An above-knee amputee's limb sits in this socket, which passes 1,000 N and, at toe-off, about 120 N m of forward bending to a metal connector below; 200 are needed a year, each to its own limb scan and brim line, up to about 395 mm long from the connector flange's underside to the top of the brim. Taking the centre of the connector flange's upper face as datum, the limb's lower end lies 38 mm ahead and 23 mm up, and its axis leans back 10°; the flange is 62 mm square with 8 mm corners and 6 mm thick, and four M6 x 25 screws on a 46 mm square draw it through 12 x 10 mm spacers to two tapped bars of 12 x 58 x 5 mm. The wearer draws the limb in by its sock, air must escape, and glass casting tape is later wound round the lower end. A padded edge profile for a 5 mm wall is glued over the brim, all the way round.

Every socket differs, so I print it from the scan in nylon 12 powder, which needs no mould. The wall is 5 mm.

The connector sits off the limb's axis, so a block printed in one with the socket bridges the two and reaches 72 mm up it. A thick core with a 28 mm bore carries the flange; between it and the 2.5 mm outer skin the block is hollow, to save mass. Three 10 mm holes let the loose powder out.

The bending pulls each rear screw with about 120 / (2 x 0.046) = 1.3 kN. Nylon would creep under a steady preload, so the spacers pass through it and the screws clamp metal only. A powder print strays by about 0.3 mm, so the nylon there is drawn 9.6 mm thick, 0.4 mm less than the spacers' length, and stays at least 0.1 mm short of them. Were it drawn only 0.1 mm thinner than the spacers are long, it could stand 0.2 mm proud of them and be clamped. Epoxy fills the gap under the bars. The flange recess has 0.3 mm of play all round for epoxy. The bars slide into tunnels from the outer side.

A 22 mm hole low on the front outer side lets out air and sock.

CAD program (build123d, mm):

```python
"""Socket, for a left leg. x points forward, y to the outer side, z up, and the centre of the connector flange's upper face lies at (5, 0, 558.5).
At the end the whole is turned by -25 degrees about the x axis, as it is printed, which brings that point to (5, 236, 506.2)."""

import functools
import math
from bisect import bisect
from build123d import *

KNEE_X = -2
SOCKET_AT, SOCKET_FLEXION = (44, 0, 577), 10
SOCKET_WALL = 5
SOCKET_FULLNESS = 2.3
SOCKET = [(0, 16, 12, 12, 12, 0), (4, 28, 23, 23, 23, 0), (12, 39, 36, 34, 34, 0), (25, 50, 50, 45, 45, 0), (45, 60, 66, 55, 55, 0), (70, 67, 82, 62, 62, 0), (110, 71, 99, 68, 70, 0),
          (160, 79, 107, 73, 76, 0), (205, 83, 106, 76, 80, 2), (245, 82, 100, 77, 82, 7), (270, 82, 101, 79, 83, 19), (300, 77, 110, 81, 82, 32), (335, 70, 106, 81, 79, 39), (385, 63, 96, 81, 73, 41)]
WING_AT, WING_SPREAD = 208, 27
BRIM = [(0, 303), (30, 324), (55, 350), (80, 373), (105, 365), (130, 338), (155, 296), (180, 264), (192, 269), (203, 297), (217, 312), (235, 296), (252, 272), (270, 260), (295, 258), (320, 266), (342, 290)]
BRIM_BLEND = 215  # above this height the sections rise toward the brim
SOCKET_IN_BED = Rot(-25, 0, 0)  # the piece's own frame: it is printed lying slanted, being longer than the bed is deep
PULL_HOLE = (55, 50, 22)  # angle, height and diameter: the air leaves here, and the limb is drawn in by its sock
WRAP_UNDER = 2.5
WRAP_CENTRE = (18, -6)
WRAP_FULLNESS, CORNERS_AT, CORNER_SPREAD = 2.6, (222, 140), 24
DISTAL = [(552.5, 47, 32, 41, 43, 13, 9), (555, 49, 35, 45, 47, 14, 8), (561, 53, 39, 50, 52, 15, 5), (570, 58, 44, 54, 55, 16, 2), (582, 60, 50, 56, 56, 16, 0), (596, 57, 55, 56, 56, 12, 0), (620, 55, 60, 55, 56, 7, 0),
          (650, 52, 60, 55, 56, 3, 0), (725, 45, 58, 55, 56, 0, 0)]
DISTAL_TOP, DISTAL_SKIN = 72, 2.5  # the block is printed with the socket and reaches this far up it; it is hollow round a solid core
DISTAL_LEAST = 1.8  # the least distance from the socket's own wall to the tape
POWDER_HOLES, POWDER_HOLE, CORE_BORE = [(175, 585), (250, 572), (105, 572)], 10, 28  # angle and height of each way out of the hollow
FLANGE, FLANGE_R, FLANGE_THICK, FLANGE_PLAY = 62, 8, 6, 0.3  # it lies in a recess of the block; epoxy fills the play round it, the spacers and the nut bars
FLANGE_PITCH = 46
FLANGE_SCREW_L = 25
FLANGE_CLEAR = 6.6
SPACER = (6.4, 12, 10)  # bore, outside, length: the screws clamp metal only, and the nylon bears just the wearer's load
NUT_BAR, NUT_BAR_BED = (12, 58, 5), 0.4  # the bars lie on the spacers and on a bed of epoxy, in tunnels of the block; the bed is deeper than the 0.3 by which a powder print strays
PYRAMID_AHEAD = 7


def smooth(rows, at):
    """A table's row at any value of its first column, on curves that never overshoot."""
    k = min(max(bisect([row[0] for row in rows], at) - 1, 0), len(rows) - 2)

    def rate(i, column):
        sides = [(b[column] - a[column]) / (b[0] - a[0]) for a, b in zip(rows[max(i - 1, 0):i + 1], rows[max(i - 1, 0) + 1:i + 2])]
        before, after = sides[0], sides[-1]
        return 2 * before * after / (before + after) if before * after > 0 else 0

    span = rows[k + 1][0] - rows[k][0]
    t = (at - rows[k][0]) / span
    return [(1 + 2 * t) * (1 - t) ** 2 * rows[k][c] + t * (1 - t) ** 2 * span * rate(k, c) + t * t * (3 - 2 * t) * rows[k + 1][c] + t * t * (t - 1) * span * rate(k + 1, c) for c in range(1, len(rows[0]))]


def spread(start, end, count):
    return [start + (end - start) * k / (count - 1) for k in range(count)]


def levels(rows, start, end, count):
    """Heights at even steps along a table's outline: closer where the outline runs flat."""
    fine = spread(start, end, 400)
    run = [0]
    for a, b in zip(fine, fine[1:]):
        run.append(run[-1] + math.hypot(b - a, max(abs(q - p) for p, q in zip(smooth(rows, a)[:4], smooth(rows, b)[:4]))))
    return [smooth(list(zip(run, fine)), s)[0] for s in spread(0, run[-1], count)]


def way(angle):
    return Vector(math.cos(math.radians(angle)), math.sin(math.radians(angle)))


def oval_radius(angle, back, front, right, left, fullness):
    """Radius of an oval with a size of its own in each direction; fullness 2 is an ellipse."""
    x, y = math.cos(math.radians(angle)), math.sin(math.radians(angle))
    return (abs(x / (front if x > 0 else back)) ** fullness + abs(y / (left if y > 0 else right)) ** fullness) ** (-1 / fullness)


def swell(angle, at, width):
    return math.exp(-(((angle - at + 180) % 360 - 180) / width) ** 2)


def ring(points):
    return Wire([Edge.make_spline(points, periodic=True, parameters=list(range(len(points) + 1)))])


def grown(radius, angle, h, by):
    """radius(angle, h), with the surface moved outward square to itself."""
    r = radius(angle, h)
    if not by:
        return r
    lean, skew = (radius(angle, h + 0.5) - radius(angle, h - 0.5)), (radius(angle + 0.5, h) - radius(angle - 0.5, h)) / (math.radians(1) * r)
    return r + by * math.hypot(1, lean, skew)


ROUND = range(0, 360, 10)


def socket_radius(angle, h):
    *sizes, flare = smooth(SOCKET, h)
    return oval_radius(angle, *sizes, SOCKET_FULLNESS) + flare * swell(angle, WING_AT, WING_SPREAD)


def sheet_through(rings):
    return Shell.make_loft(rings).faces()


def closed(*faces):
    """The solid that these faces shut in."""
    return Solid(Shell([face for group in faces for face in (group if isinstance(group, list) else [group])])).fix()


def socket_rings(by, low, high):
    """Sections of the socket's outside between two heights, moved outward."""
    return [ring([way(a) * grown(socket_radius, a, h, by) + (0, 0, h) for a in ROUND]) for h in levels(SOCKET, low, high, max(round((high - low) / 10), 4))]


def to_socket(start, along):
    """Distance from a point inside the socket to its outside."""
    near, far = 0, 160
    for _ in range(16):
        p = start + along * ((near + far) / 2)
        inside = p.Z > 0 and math.hypot(p.X, p.Y) < socket_radius(math.degrees(math.atan2(p.Y, p.X)), p.Z)
        near, far = ((near + far) / 2, far) if inside else (near, (near + far) / 2)
    return near


def brim_plane(angle):
    """The plane across the brim: origin in the middle of the wall's edge, x out of the wall, y up."""
    def middle(a, h):
        return way(a) * grown(socket_radius, a, h, -SOCKET_WALL / 2) + (0, 0, h)

    def height(a):
        return smooth([(turn + b, h) for turn in (-360, 0, 360) for b, h in BRIM], a % 360)[0]

    here = middle(angle, height(angle))
    along = (middle(angle + 4, height(angle + 4)) - middle(angle - 4, height(angle - 4))).normalized()
    out = along.cross(middle(angle, height(angle) - 2) - middle(angle, height(angle) - 8)).normalized()
    return Plane(here, x_dir=out, z_dir=-along)


def between(low, high):
    return Solid.make_box(*(b - a for a, b in zip(low, high)), Plane(low))


def bore(d, plane, start, end):
    """Cuts a plain hole along a plane's normal."""
    add(Solid.make_cylinder(d / 2, end - start, plane.offset(start)), mode=Mode.SUBTRACT)


SOCKET_PLACE = Pos(SOCKET_AT) * Rot(0, -SOCKET_FLEXION, 0)


@functools.cache
def distal_radius(angle, z):
    """What the tape is wound on: the distal block, and the socket where that stands out further."""
    socket = Plane(SOCKET_PLACE)
    start = socket.to_local_coords(Vector(*WRAP_CENTRE, z))
    along = socket.to_local_coords(Vector(*WRAP_CENTRE, z) + way(angle)) - start
    sizes = smooth(DISTAL, z)
    a = oval_radius(angle, *sizes[:4], WRAP_FULLNESS) + sum(corner * swell(angle, at, CORNER_SPREAD) for corner, at in zip(sizes[4:], CORNERS_AT))
    b = to_socket(start, along) + DISTAL_LEAST
    return max(a, b) + max(6 - abs(a - b), 0) ** 2 / 24  # the two run into each other over 6 mm


def wrap_point(angle, z, by):
    sag = WRAP_UNDER * max(1 - (z - DISTAL[0][0]) / 20, 0) ** 2 if by > 0 else 0
    return way(angle) * (distal_radius(angle, z) + by) + (*WRAP_CENTRE, z - sag)


def wrap_edge(plane, by):
    """The heights, all round, at which a plane cuts the tape."""
    heights = []
    for a in ROUND:
        z = plane.origin.Z
        for _ in range(12):
            z = round(z - 0.85 * (wrap_point(a, z, by) - plane.origin).dot(plane.z_dir), 4)
        heights.append(z)
    return heights


def wrap_rings(by, low, high, count):
    """Sections of the tape from one edge to the next; with no lower edge, from the underside on."""
    shares = spread(0, 1, count) if low else [t * (0.2 + 0.8 * t) for t in spread(0, 1, count)]
    low = low or [DISTAL[0][0]] * len(high)
    return [ring([wrap_point(a, z0 + (z1 - z0) * t, by) for a, z0, z1 in zip(ROUND, low, high)]) for t in shares]


def flat_ring(plane, heights, by):
    points = [wrap_point(a, z, by) for a, z in zip(ROUND, heights)]
    return ring([p - plane.z_dir * (p - plane.origin).dot(plane.z_dir) for p in points])


def distal_rings():
    plane = Plane(SOCKET_PLACE).offset(DISTAL_TOP)
    edge = wrap_edge(plane, 0)
    return [*wrap_rings(0, None, edge, 22)[:-1], flat_ring(plane, edge, 0)]


CONNECTOR_AT = (KNEE_X + PYRAMID_AHEAD, 0)
FLANGE_SEAT = DISTAL[0][0] + FLANGE_THICK
FLANGE_SCREWS = [(x * FLANGE_PITCH / 2, y * FLANGE_PITCH / 2) for x in (1, -1) for y in (1, -1)]
NUT_BARS = [Pos(CONNECTOR_AT[0] + x * FLANGE_PITCH / 2, CONNECTOR_AT[1], FLANGE_SEAT + SPACER[2]) for x in (1, -1)]
PULL_WAY = Plane(SOCKET_PLACE * Location(Plane((0, 0, PULL_HOLE[1]), z_dir=way(PULL_HOLE[0]))))


def flange_outline(play):
    with BuildSketch() as outline:
        RectangleRounded(FLANGE + 2 * play, FLANGE + 2 * play, FLANGE_R + play)
    return outline.sketch


def distal_hollows():
    """The room between the block's skin, its core and the socket's wall, and the bore up the core; the powder runs out of both."""
    floor, top = DISTAL[0][0] + 2 * DISTAL_SKIN, wrap_edge(Plane(SOCKET_PLACE).offset(DISTAL_TOP - 2 * DISTAL_SKIN), 0)
    rows = [[(a, floor + (z - floor) * t) for a, z in zip(ROUND, top)] for t in (s * (0.2 + 0.8 * s) for s in spread(0, 1, 14))]
    skin = [ring([way(a) * (min(distal_radius(a, z), distal_radius(a, z - DISTAL_SKIN)) - DISTAL_SKIN) + (*WRAP_CENTRE, z) for a, z in row]) for row in rows]
    lid = Plane(SOCKET_PLACE).offset(DISTAL_TOP - DISTAL_SKIN)
    skin.append(flat_ring(lid, wrap_edge(lid, -DISTAL_SKIN), -DISTAL_SKIN))
    wall = [SOCKET_PLACE * section for section in socket_rings(0, 0, DISTAL_TOP)]
    with BuildPart() as hollows:
        add(closed(Face(skin[0]), sheet_through(skin), Face(skin[-1])))
        extrude(Pos(*CONNECTOR_AT, DISTAL[0][0]) * flange_outline(DISTAL_SKIN), 2 * DISTAL_TOP, mode=Mode.SUBTRACT)
        add(Solid.make_cylinder(CORE_BORE / 2, DISTAL_TOP, Plane((*CONNECTOR_AT, DISTAL[0][0]))))
        add(closed(Face(wall[0]), sheet_through(wall), Face(wall[-1])), mode=Mode.SUBTRACT)
    return hollows.part


angles = range(0, 360, 5)
brim = [brim_plane(a) for a in angles]

def side(by, low, count):
    edge = [p.origin + p.x_dir * (by + SOCKET_WALL / 2) for p in brim]
    level = [ring([way(a) * grown(socket_radius, a, h, by) + (0, 0, h) for a in angles]) for h in levels(SOCKET, low, BRIM_BLEND, count)]
    rising = [[(a + (math.degrees(math.atan2(p.Y, p.X)) - a + 180) % 360 * t - 180 * t, BRIM_BLEND + (p.Z - BRIM_BLEND) * t) for a, p in zip(angles, edge)] for t in spread(0, 1, 11)[1:-1]]
    return [SOCKET_PLACE * section for section in (*level, *(ring([way(a) * grown(socket_radius, a, h, by) + (0, 0, h) for a, h in row]) for row in rising), ring(edge))]

block, outside, inside = distal_rings(), side(0, DISTAL_TOP, 14), side(-SOCKET_WALL, SOCKET_WALL, 24)
with BuildPart() as socket:
    add(closed(Face(block[0]), sheet_through(block), Face(block[-1], [outside[0]]), sheet_through(outside), sheet_through([outside[-1], inside[-1]]), sheet_through(inside), Face(inside[0])))
    add(distal_hollows(), mode=Mode.SUBTRACT)
    extrude(Pos(*CONNECTOR_AT, DISTAL[0][0]) * flange_outline(FLANGE_PLAY), FLANGE_THICK, mode=Mode.SUBTRACT)
    for x, y in FLANGE_SCREWS:
        screw = Plane((CONNECTOR_AT[0] + x, CONNECTOR_AT[1] + y, DISTAL[0][0]))
        bore(SPACER[1] + FLANGE_PLAY, screw, 0, FLANGE_THICK + SPACER[2])
        bore(FLANGE_CLEAR, screw, 0, FLANGE_SCREW_L + 1)
    wide, long, high = NUT_BAR
    for place in NUT_BARS:  # the tunnels open to the outer side
        add(place * between((-wide / 2 - FLANGE_PLAY, -long / 2 - FLANGE_PLAY, -NUT_BAR_BED), (wide / 2 + FLANGE_PLAY, long, high + FLANGE_PLAY)), mode=Mode.SUBTRACT)
    for angle, z in POWDER_HOLES:
        reach = distal_radius(angle, z)
        bore(POWDER_HOLE, Plane((*WRAP_CENTRE, z), z_dir=way(angle)), reach - 3 * DISTAL_SKIN, reach + 2 * DISTAL_SKIN)
    bore(PULL_HOLE[2], PULL_WAY, 0, 100)
with BuildPart() as slanted:
    add(SOCKET_IN_BED * socket.part)

result = slanted.part
```
